Design the left column of a twin-column lifting mast. Its vertical axis is the datum, with heights from the floor.

A toothed belt 32 mm wide runs down 64 mm in front of the axis and returns 29 mm behind it. The belt's wheels reach up to z = 327 below the column and down to z = 3028 above it. Two M8 jack screws, 46 mm to each side of the axis and 17 mm in front of it, press on the top end with up to 5.3 kN.

On the inner side, a 6.5 mm pad carries a rail 25 mm in front of the axis. Its 41 M6 screws, 60 mm apart from z = 475, reach 5.5 mm into the column. On the outer side sit two limit switches at z = 602 and 2748, each on two M4 screws, 1 and 21 mm behind the axis.

The column is welded to supports at z = 1018 and 2166. The carriage bends it with 1.15 kN m, at heights up to z = 2835. Fifteen a year.

The belt's return run lies 29 mm behind the axis, so it has to pass through the column. A square tube, 101.6 mm with a 6.35 mm wall, leaves 44 mm from the axis to the inside and guards the belt. The front run passes 13 mm clear of the outside.

S235 tube is sawn to run from z = 335 to 3020, which leaves 8 mm to the wheels at both ends.

Stiffness matters more than strength. The bending stress is 1.15 kN m over 69 cm³, or 17 N/mm². With the carriage at the top, the column bends both between its supports and above them. That equals about 825 mm under the full moment, and the carriage leans by some 1.3 mrad.

The heavy wall has two more uses. It puts metal under the jack screws at 46 mm, and it gives the M6 and M4 screws a thread where no nut can be reached. The rail's holes are tapped through the pad after welding.

The part in build123d (millimetres):

```python
"""Left column."""

from build123d import *

X = Vector(1, 0, 0)
BOTH = (-1, 1)
CUT = Mode.SUBTRACT
STANDING = (Align.CENTER, Align.CENTER, Align.MIN)
RAIL_LENGTH = 2460
RAIL_PITCH = 60
BLOCK_H = 40
RAIL_HOLES = [RAIL_PITCH * (k + 0.5) - RAIL_LENGTH / 2 for k in range(RAIL_LENGTH // RAIL_PITCH)]
PAD_T = 6.5
TUBE_INNER_R = 4
BEAM_Y = 5
TRAVEL_RAIL_Y = BEAM_Y - PAD_T
COLUMN_W = 101.6
COLUMN_WALL = 6.35
COLUMN_BOTTOM = 335
COLUMN_TOP = 3020
SADDLE_T = 17.5
COLUMN_BACK = TRAVEL_RAIL_Y - BLOCK_H - SADDLE_T
COLUMN_Y = COLUMN_BACK - COLUMN_W / 2
LIFT_RAIL_Y, LIFT_RAIL_Z = -135, 1675
SWITCH_Y, SWITCH_ZS = -99, (602, 2748)  # midway between the two screws of each limit switch


def rounds(d, points, way, length, mode=Mode.ADD):
    """A cylinder from each point."""
    with Locations(*[Plane(point, z_dir=way) for point in points]):
        Cylinder(d / 2, length, align=STANDING, mode=mode)


def holes(d, points, way, depth):
    rounds(d, points, way, depth, CUT)


def box_tube(plane, width, height, wall, length, inner_r=TUBE_INNER_R):
    with BuildSketch(plane) as section:
        RectangleRounded(width, height, inner_r + wall)
        RectangleRounded(width - 2 * wall, height - 2 * wall, inner_r, mode=CUT)
    extrude(section.sketch, length)


def column(side):
    """A column about the z axis, tapped through the pad on its inner face for a lift rail."""
    box_tube(Plane.XY.offset(COLUMN_BOTTOM), COLUMN_W, COLUMN_W, COLUMN_WALL, COLUMN_TOP - COLUMN_BOTTOM)
    holes(6, [(-side * COLUMN_W / 2, LIFT_RAIL_Y - COLUMN_Y, LIFT_RAIL_Z + z) for z in RAIL_HOLES], X * side, COLUMN_WALL)


with BuildPart() as left:
    column(-1)
    holes(4, [(-COLUMN_W / 2, SWITCH_Y - COLUMN_Y + side * 10, z) for z in SWITCH_ZS for side in BOTH], X, COLUMN_WALL)  # EN 50047

result = left.part
```
